Rain collects on the plastic bed where a battery box stands, and a power plug comes up through that bed from the circuit board below. Please design the seal between them. Looking along the plug's axis, its body is 28 x 12 mm with 1 mm corner radii, and it has a flange of 38 x 22 mm. The opening in the bed measures 28.7 x 12.7 mm on the underside. Once the board is screwed home, the flange's upper face is 1.4 mm below the bed's underside. Thin plastic bosses hold the board, so the seal mustn't push hard. It has to stay on the plug while the board is turned over and fitted. Nothing moves afterwards. One goes into each tray, 6,000 a year.

The joint is a flat ring about 4.6 mm wide, between the flange's edge and the opening. Solid rubber would need a more exact gap and would load the board's bosses. Closed-cell foam seals against splashes at low pressure and forgives a warped bed.

I make it 2 mm thick. In the 1.4 mm gap it is squeezed by 30%, which still leaves some contact if the bed bows by a few tenths.

The outline is the flange's full 38 x 22 mm, for the widest sealing face, with 3 mm corner radii. An opening of exactly the plug's 28 x 12 mm would give the foam no grip on the body, so it could fall off when the board is turned over. I make the opening 1 mm smaller each way, 27 x 11 mm with the same 1 mm corner radii. The foam is then stretched by about 5% round the body and stays on without glue. It also covers the clearance round the plug. The section is flat, so a steel-rule die cuts the outline and opening together.

The part in build123d (millimetres):

```python
"""Plug gasket."""

from math import radians, tan
from build123d import *

DRAFT = 1
PAD_CORNER = 3
PLUG = (28, 12)
PLUG_GRIP = 1  # the opening is this much smaller than the plug each way, so that the foam grips it
PLUG_GASKET = (38, 22, 2)


def lean(height, draft=DRAFT):
    return abs(height) * tan(radians(draft))


def block(width, length, start, end, draft=DRAFT, corner=0):
    """A rib, pad or pocket, width x length at z = start, that narrows toward z = end."""
    with BuildPart() as solid:
        for z, less in sorted([(start, 0), (end, lean(end - start, draft))]) if draft else [(start, 0)]:
            with BuildSketch(Plane.XY.offset(z)):
                if corner:
                    RectangleRounded(width - 2 * less, length - 2 * less, corner - less)
                else:
                    Rectangle(width - 2 * less, length - 2 * less)
        if draft:
            loft(ruled=True)
        else:
            extrude(amount=end - start)
    return solid.part


def soft_pad(width, length, thickness):
    return block(width, length, 0, thickness, 0, PAD_CORNER)


with BuildPart() as foam:
    add(soft_pad(*PLUG_GASKET))
    add(block(PLUG[0] - PLUG_GRIP, PLUG[1] - PLUG_GRIP, 0, PLUG_GASKET[2], 0, 1), mode=Mode.SUBTRACT)

result = foam.part
```
